This is the lid over the electronics of a crop-spraying drone. It sits in sun, chemical spray and the wash-down hose, and a satellite receiver has to see the sky through it.

Take the rim plane as z = 0 and the craft's centre as the origin. The body's edge is ten-sided, with corners at x = ±60, y = ±173; x = ±144, y = ±89; and x = ±126, y = 0. A foam gasket 4 mm wide lies along it, 3 mm thick when free and 2 mm when the lid is down. Eight posts with M3 threads stand inside: at (±72, ±143), tops at z = 5.5; at (±126, -66), tops at 10; at (±126, 66), tops at 4. The electronics and their cables reach z = 18. The body is a glass-filled nylon moulding that shrinks differently. Contractors take the lid off for repairs. 2,000 a year.

The lid must let radio through and live outdoors, which rules out metal and points to ASA, moulded with a 2.2 mm wall. The two halves part on the rim, and the sides lean 10 degrees, so it leaves the mould freely.

An arched spine between two sloping wings sheds water and stiffens the thin shell. It rises 55 mm over the rim, well clear of the electronics and their cables.

Eight bosses land on the posts, so the posts and not the screws' torque set the gasket's squeeze at 1 mm. Each boss gives the screw 8 mm of grip under a sunk head; only the two heads at (±126, 66) stand 1.5 mm proud. The holes are slots of 4.6 x 3.6 mm that point to the centre: they let the two mouldings differ by 0.55 mm each way, where the 5.5 mm heads meet their 6.6 mm recesses, while the slots' narrow sides centre the lid. The gate sits on a small upright land at the tail, so trimming it never marks the sealing edge.

The screws' holes lie inside the gasket, and at full shift a slot's end shows 0.1 mm past the head, so past a dry screw wash-down water would seep in to the electronics. Each screw therefore goes in with a 2 mm bead of neutral-cure silicone round its shank under the head. The head presses it into the slot, where it seals and still gives as the two mouldings move. Whenever the lid has been off, the contractor wipes away the old silicone, lays a new bead on all eight screws and keeps the hose off for a day while it cures.

The part in build123d (millimetres):

```python
"""Canopy. The rim lies at z = 28 here; the nose points to -y, the tail to +y."""

import math
from functools import cache
from build123d import *

DRAFT = 1
BODY_HALF = [(60, -173), (144, -89), (126, 0), (144, 89), (60, 173)]
NOSE_Y = BODY_HALF[0][1]
BODY_TOP = 26
BOSS_FILLET = 0.6
CANOPY_SCREWS = [(72, -143, 41.5), (126, -66, 46), (126, 66, 40), (72, 143, 41.5)]  # x, y, seat of the head
CANOPY_GRIP = 8
GASKET_T = 3
GASKET_SQUEEZE = 1
CANOPY_Z = BODY_TOP + GASKET_T - GASKET_SQUEEZE
CANOPY_WALL, CANOPY_LEAN, CANOPY_ARCH, CANOPY_SWEEP = 2.2, 10, 415, 70
CANOPY_SLOT = (4.6, 3.6)  # under each screw's head; the slots point to the middle, which centres the canopy and takes up the two mouldings' shrinkage
CANOPY_BOSS_R, CANOPY_HEAD_R = 4.4, 3.3  # a bead of silicone under each head seals its slot, which lies inside the gasket
GATE_PAD = (6, 3.5)  # an upright land on the tail, where the gate is cut off clear of the gasket
CROWN_Z, RIDGE, RIDGE_FOOT, WING_SLOPE = 83, (52, 80), (61, 74.5), 0.29
SCOOP_START, SCOOP_FALL = (25, 67), 8.5  # y and z of the sunk facet's front end; its slope to the tail
SHOULDER_Z, SHOULDER_LINE = 41.5, ((126, 4), (92, 141))
SOCKET_DRAFT = 0.6
CUT, KEEP = Mode.SUBTRACT, Mode.INTERSECT


def sin(degrees):
    return math.sin(math.radians(degrees))


def cos(degrees):
    return math.cos(math.radians(degrees))


def tan(degrees):
    return math.tan(math.radians(degrees))


def up(z):
    return Pos(0, 0, z)


def both_sides(half):
    return [*half, *((-x, y) for x, y in reversed(half))]


def rectangle(x0, x1, y0, y1):
    return [(x0, y0), (x1, y0), (x1, y1), (x0, y1)]


def inset(outline, by):
    """An anticlockwise outline with every side moved inward."""
    corners = [Vector(*p) for p in outline]
    normals = [Vector(0, 0, 1).cross(b - a).normalized() for a, b in zip(corners, corners[1:] + corners[:1])]
    moved = [p + (m + n) * (by / (1 + m.dot(n))) for p, m, n in zip(corners, normals[-1:] + normals, normals)]
    return [(p.X, p.Y) for p in moved]


def stack(outline, *levels):
    """A faceted solid through the outline at levels of (z, inset)."""
    rings = [[(x, y, z) for x, y in inset(outline, by)] for z, by in sorted(levels)]
    sides = [[low[k - 1], low[k], high[k], high[k - 1]] for low, high in zip(rings, rings[1:]) for k in range(len(outline))]
    return Solid(Shell([Face(Wire.make_polygon(corners)) for corners in (rings[0][::-1], *sides, rings[-1])]))


def drafted(outline, z0, z1, draft=DRAFT):
    """The outline at z0, narrowing toward z1."""
    return stack(outline, (z0, 0), (z1, abs(z1 - z0) * tan(draft)))


def post(x, y, r, z0, z1, draft=0.0):
    """A round of radius r at z0, narrowing toward z1."""
    at, height = Plane(origin=(x, y, z0), z_dir=(0, 0, z1 - z0)), abs(z1 - z0)
    return Solid.make_cone(r, r - height * tan(draft), height, at) if draft else Solid.make_cylinder(r, height, at)


def slab(x0, x1, y0, y1, z0, z1):
    return Solid.make_box(x1 - x0, y1 - y0, z1 - z0, Plane(origin=(x0, y0, z0)))


def hull(planes, grow=0.0):
    """The convex solid behind planes of (point, outward normal), each moved outward by grow."""
    solid = slab(-600, 600, -600, 600, -600, 600)
    for point, normal in planes:
        solid = solid.split(Plane(origin=Vector(point) + Vector(normal).normalized() * grow, z_dir=normal), Keep.BOTTOM)
    return solid


def corners(part, inside):
    """The edges at which two faces meet in an inside corner, or else in an outside one; blunt ones are left out."""
    sides = {}
    for face in part.faces():
        for edge in face.edges():
            sides.setdefault(edge, []).append((face.normal_at(edge @ 0.5), edge % 0.5))
    turn = -1 if inside else 1
    return ShapeList(edge for edge, ((normal, along), *others) in sides.items() if others and turn * normal.cross(others[0][0]).dot(along) > sin(25))


def off_levels(edges, *levels):
    """The edges that lie at none of these heights."""
    return [edge for edge in edges if all(abs((edge @ 0.5).Z - z) > 0.01 for z in levels)]


CANOPY_SEATS = [(side * x, y, z) for side in (1, -1) for x, y, z in CANOPY_SCREWS]


def canopy_skin(wall):
    """The canopy's outer body, or with a wall the room under it."""
    axis_z, wing_end = RIDGE[1] - CANOPY_ARCH, (160, RIDGE_FOOT[1] - WING_SLOPE * (160 - RIDGE_FOOT[0]))
    section = inset(both_sides([(wing_end[0], 0), wing_end, RIDGE_FOOT, RIDGE]), wall)
    (ax, ay), (bx, by) = SHOULDER_LINE
    scoop = [((0, *SCOOP_START), (0, -sin(SCOOP_FALL), -cos(SCOOP_FALL))), ((0, *SCOOP_START), (0, -1, -1)),
             ((RIDGE_FOOT[0] + 5, 0, SCOOP_START[1] - 7), (-1, 0, -0.35))]
    shoulder = [((0, 0, SHOULDER_Z), (0, 0, -1)), ((ax, ay, SHOULDER_Z), Vector(ay - by, bx - ax, 0).normalized() + Vector(0, 0, -0.3))]
    with BuildPart() as skin:
        with BuildSketch(Plane(up(axis_z) * Rot(90 - CANOPY_SWEEP / 2, 0, 0) * Pos(0, -axis_z))):
            with BuildLine():
                Polyline(*section[4:], *section[:4])
                ThreePointArc(section[3], (0, CROWN_Z - wall), section[4])
            make_face()
        revolve(axis=Axis((0, 0, axis_z), (1, 0, 0)), revolution_arc=CANOPY_SWEEP)
        base = CANOPY_Z - wall
        add(stack(both_sides(BODY_HALF), (base, wall * (1 - tan(CANOPY_LEAN))), (90, wall + (90 - CANOPY_Z) * tan(CANOPY_LEAN))), mode=KEEP)
        for facet in (hull(scoop, wall), hull(shoulder, wall)):
            sunk = facet if wall else facet.fillet(CANOPY_WALL / 2, facet.edges())  # the creases at the foot of the facets are rounded
            add([sunk, sunk.mirror(Plane.YZ)], mode=CUT)
    return skin.part


@cache
def make_canopy():
    with BuildPart() as screw_hole:
        with BuildSketch():
            SlotOverall(*CANOPY_SLOT)
        extrude(amount=-CANOPY_GRIP - 1, taper=-SOCKET_DRAFT)
        add(post(0, 0, CANOPY_HEAD_R, 0, 8, -1.5))
    with BuildPart() as room:
        add(canopy_skin(CANOPY_WALL))
        fillet(off_levels(corners(room.part, inside=False), CANOPY_Z - CANOPY_WALL), CANOPY_WALL / 2)
    with BuildPart() as bosses:
        for x, y, seat in CANOPY_SEATS:
            add(post(x, y, CANOPY_BOSS_R, seat - CANOPY_GRIP, seat + 8, -DRAFT))
        add(canopy_skin(CANOPY_WALL / 2), mode=KEEP)
    with BuildPart() as canopy:
        add([canopy_skin(0), drafted(rectangle(-GATE_PAD[0] / 2, GATE_PAD[0] / 2, -NOSE_Y - CANOPY_WALL, -NOSE_Y), CANOPY_Z, CANOPY_Z + GATE_PAD[1])])
        add(room.part, mode=CUT)
        add(bosses.part)
        fillet([edge for edge in corners(canopy.part, inside=True) if any(math.dist(tuple(edge @ 0.5)[:2], seat[:2]) < CANOPY_BOSS_R + 1 for seat in CANOPY_SEATS)], BOSS_FILLET)
        for x, y, seat in CANOPY_SEATS:
            add(Pos(x, y, seat) * Rot(0, 0, math.degrees(math.atan2(y, x))) * screw_hole.part, mode=CUT)
    return canopy.part


result = make_canopy()
```
